- The front end of a small servo motor: it mounts the motor, carries the front bearing and keeps liquid out.
- Datum: the mounting face; depths run into the motor.
- Machine side: pilot bore Ø40, 3.5 mm deep; four M5 threads on Ø63 at 45°.
- Stator housing: bore Ø44, with four M3 threads at ±22 and ±12 mm. The screws are M3 × 12, driven from the front, and must not stand proud of the datum. The potted windings begin at depth 16 mm.
- Bearing 6001 (12 × 28 × 8), from depth 5.5 mm. It floats, pressed by a wave spring 1.5 mm high. A circlip on the shaft lies just ahead of it.
- Lip seal 12 × 22 × 4, fitted from the front.
- Carries the motor's weight, under 2 kg, and 2.4 Nm at peak.
- Splashes and dust, IP64.
- 120 a year.

Pilot, bearing seat and stator spigot all share the shaft's axis, so this is a turned piece, milled square afterwards. It is 6061-T6 for low weight, and its seats are masked when it is painted.

The plate is 55 mm square and 7 mm thick. M3 heads sink 3.5 mm into its front, which leaves 3.5 mm under them. The Ø39.98 pilot is 2.5 mm high, so it does not bottom in a 3.5 mm seat. At the back a Ø43.96 spigot reaches depth 15 mm, 1 mm short of the windings. It carries an O-ring groove for a 1.5 mm cord.

The Ø28 bearing seat starts at depth 4 mm, where its floor backs the wave spring. The lip seal sits in a Ø22 bore from the front, against a Ø20.5 shoulder.

The model, in build123d:

```python
"""Motor flange."""

from math import cos, hypot, radians, sin
from build123d import *

EDGE = 0.5  # broken edges and lead-ins
SLIP = 0.04  # play of a spigot, taken off the shaft
SNUG = 0.02  # play of the pilots that line up the motor
CLEAR = {2: 2.4, 2.5: 2.9, 3: 3.4, 5: 5.5, 8: 9}  # ISO 273, medium
M3_COUNTERBORE_D, M3_COUNTERBORE = 6, 3.5
GLAND_W = 2.15
GLAND_DEPTH = 1.15
GLAND_FROM_END = 2  # from a spigot's end to its groove
FLANGE_W, FLANGE_D, FLANGE_T = 55, 74, 7
PILOT_D, PILOT_L = 40, 2.5  # size 55 servo flange: pilot 40, bolt circle 63
BOLT_CIRCLE = 63
BODY_W = 51
BODY_D = 61
FRONT_BEARING, FRONT_BEARING_AT = (12, 28, 8, 17.1), 5.5  # 6001: bore, outside, width, inner ring
SPRING_H = 1.5
LIP_SEAL_D, LIP_SEAL_W, SEAL_SHOULDER_D = 22, 4, 20.5
FLANGE_SPIGOT_L = 8
STATOR_D = 44
FLANGE_SCREWS = (44, 24)  # pitch across, pitch up


def polar(r, angle):
    return r * cos(radians(angle)), r * sin(radians(angle))


def corners(across, up):
    return [(sx * across / 2, sy * up / 2) for sx, sy in ((1, 1), (-1, 1), (-1, -1), (1, -1))]


def chamfered(points):
    """(d, z) points; a third number breaks that corner by so much."""
    out = []
    for i, (d, z, *edge) in enumerate(points):
        for d2, z2, *_ in (points[i - 1], points[(i + 1) % len(points)]) if edge else ():
            share = edge[0] / hypot((d2 - d) / 2, z2 - z)
            out.append((d + (d2 - d) * share, z + (z2 - z) * share))
        out += [] if edge else [(d, z)]
    return out


def half_section(points):
    """The sketch of a turned piece about Z, through (d, z) points."""
    with BuildSketch(Plane.XZ) as section:
        with BuildLine():
            Polyline([(d / 2, z) for d, z in chamfered(points)], close=True)
        make_face()
    return section.sketch


def ring(bore, outside, z0, z1, edge=0):
    """The half section of a plain ring."""
    return half_section([(d, z, edge) if edge else (d, z) for d, z in ((bore, z0), (outside, z0), (outside, z1), (bore, z1))])


def motor_outline(plane, width=BODY_W, across_corners=BODY_D):
    """A square with turned corners."""
    with BuildSketch(plane) as outline:
        Rectangle(width, width)
        Circle(across_corners / 2, mode=Mode.INTERSECT)
    return outline.sketch


def gland(spigot_d, z):
    """The half section of an O-ring groove in a spigot, from z upward."""
    return ring(spigot_d - 2 * GLAND_DEPTH, spigot_d + 1, z, z + GLAND_W)


FLANGE_BOLTS = [polar(BOLT_CIRCLE / 2, 45 + 90 * k) for k in range(4)]
FLANGE_END = FLANGE_T + FLANGE_SPIGOT_L
FLANGE_GLAND_AT = FLANGE_END - GLAND_FROM_END - GLAND_W
SPRING_AT = FRONT_BEARING_AT - SPRING_H

spigot, seat, seal_floor = STATOR_D - SLIP, FRONT_BEARING[1], LIP_SEAL_W - PILOT_L
with BuildPart() as flange:
    extrude(motor_outline(Plane.XY, FLANGE_W, FLANGE_D), FLANGE_T)
    revolve(half_section([(0, -PILOT_L), (PILOT_D - SNUG, -PILOT_L, EDGE), (PILOT_D - SNUG, 0), (0, 0)]), Axis.Z)
    revolve(half_section([(0, FLANGE_T), (spigot, FLANGE_T), (spigot, FLANGE_END, EDGE), (0, FLANGE_END)]), Axis.Z)
    revolve(gland(STATOR_D, FLANGE_GLAND_AT), Axis.Z, mode=Mode.SUBTRACT)
    revolve(half_section([(0, -PILOT_L), (LIP_SEAL_D + 2 * EDGE, -PILOT_L), (LIP_SEAL_D, EDGE - PILOT_L), (LIP_SEAL_D, seal_floor), (SEAL_SHOULDER_D, seal_floor),
                          (SEAL_SHOULDER_D, SPRING_AT), (seat, SPRING_AT), (seat, FLANGE_END - EDGE), (seat + 2 * EDGE, FLANGE_END), (0, FLANGE_END)]), Axis.Z, mode=Mode.SUBTRACT)
    with Locations(FLANGE_BOLTS):
        Hole(CLEAR[5] / 2)
    with Locations(Plane.XY.reverse()):
        with Locations(corners(*FLANGE_SCREWS)):
            CounterBoreHole(CLEAR[3] / 2, M3_COUNTERBORE_D / 2, M3_COUNTERBORE)

result = flange.part
```
